- Holds a motor's position sensor after it has been turned to its zero. Three clamps share the job, 120° apart.
- Datum: the axis of the clamp's M3 screw, 26 mm from the shaft; heights count from the sensor flange's rear face.
- Sensor: flange 43 mm across, body behind it 37 mm across.
- The screw stands in a lug whose face lies 0.15 mm below the flange's. The lug ends 4 mm outside the screw.
- A plastic cap's rim passes 3.5 mm above the flange, out to 20.8 mm from the shaft.
- Screw preload: 1.2 kN.
- Dry inside the motor, with vibration.
- 18,000 a year.

A flat finger is enough, because the flange stands 0.15 mm above the lug: the screw pulls the heel down and the toe bites. So the clamp needs no bend and is pierced and blanked from 3 mm S355, then zinc-plated.

The toe reaches 6.5 mm from the screw, to 19.5 mm from the shaft. It laps the flange by 2 mm and clears the sensor's body by 1 mm. At 3 mm thick the clamp stays 0.5 mm under the cap's rim.

The flange's edge is 4.5 mm from the screw and the lug's end 4 mm, so the toe gets 1.2 × 4 / 8.5 = 0.56 kN. Across the 3.4 mm hole, 6.6 mm of the 10 mm width remains. The bending stress there is 560 × 4.5 / (6.6 × 3² / 6) = 255 MPa, under the steel's 355 MPa yield.

The toe is straight with small corner radii, and the heel's corners are rounded by 4 mm.

The part in CadQuery (millimetres):

```python
"""Resolver clamp."""

import cadquery as cq

SCREW_HOLE = {3: 3.4, 4: 4.5, 5: 5.5}
CLAMP_W = 10
CLAMP_REACH = 6.5
CLAMP_T = 3
CLAMP_SCREW = (3, 8)

# The clamp's outline about its screw; its toe, at -x, bears on the resolver's flange.
clamp = (
    cq.Workplane("XY")
    .box(CLAMP_REACH + CLAMP_W / 2, CLAMP_W, CLAMP_T, centered=(False, True, False))
    .translate((-CLAMP_REACH, 0, 0))
    .edges("|Z and <X")
    .fillet(1.5)
    .edges("|Z and >X")
    .fillet(4)
    .faces(">Z")
    .workplane(origin=(0, 0, 0))
    .hole(SCREW_HOLE[CLAMP_SCREW[0]])
)

result = clamp
```
